Coiled hoses hang on an arm of 25 mm square tube that sticks out from the side of a service cart. This piece joins the arm to the cart: the arm is welded across its top, and it bolts to a flat wall with two M8 socket head screws, 22.5 and 107.5 mm below the arm's underside. The threads are in the wall, and the heads are 13 mm across. A coil puts up to 300 N on the arm, at most 155 mm from the wall. Coils slide over the outside, so nothing should stick out to catch them. Three go on each cart, 180 a year.

The load tries to tip the leg about its lower end. I let it run to 133.5 mm below the arm, which puts the upper screw 111 mm above that end, so its pull is 300 × 155 / 111 = 420 N, little for M8.

The leg is rectangular tube, 60 × 25 mm with a 2.5 mm wall, in S235. Its 25 mm side matches the arm. Its 60 mm depth supports the arm that far out, leaving 95 mm to bend freely.

To keep the screws out of the way of the hoses I put their heads inside. The outer wall has 14 mm holes that pass head and key; the wall behind has 10 mm holes for the shanks. The head then bears on a ring only 1.5 mm wide, the price of a generous hole.

It is sawn, drilled in a jig, welded to the arm and powder coated.

The part in CadQuery (millimetres):

```python
"""Hanger leg. Z = 0 is the arm's centre line, 12.5 above its underside; the cart's wall is on the -x side."""

import cadquery as cq

CLEAR = {5: 5.8, 6: 7.5, 8: 10, 12: 13.5, 16: 17.5}  # the small sizes leave room for a welded frame and its coat
KEY_HOLE = 14
HANGER_BOLTS = (-35, -120)
HANGER, HANGER_LEG = (25, 25, 2), (60, 25, 2.5)


def tube(section, a, b):
    """Cold-formed hollow section along z."""
    w, h, wall = section
    base = cq.Workplane("XY", origin=(0, 0, a))
    outer = base.rect(w, h).extrude(b - a).edges("|Z").fillet(2 * wall)
    inner = base.rect(w - 2 * wall, h - 2 * wall).extrude(b - a).edges("|Z").fillet(wall)
    return outer.cut(inner)


def wall_holes(d, reach):
    """Holes from the middle of the tube out through one wall, along x."""
    return (
        cq.Workplane("YZ")
        .pushPoints([(0, z) for z in HANGER_BOLTS])
        .circle(d / 2)
        .extrude(reach)
    )


reach = HANGER_LEG[0] / 2 + 1

result = (
    tube(HANGER_LEG, -146, -HANGER[1] / 2)
    .cut(wall_holes(CLEAR[8], -reach))
    .cut(wall_holes(KEY_HOLE, reach))
)
```
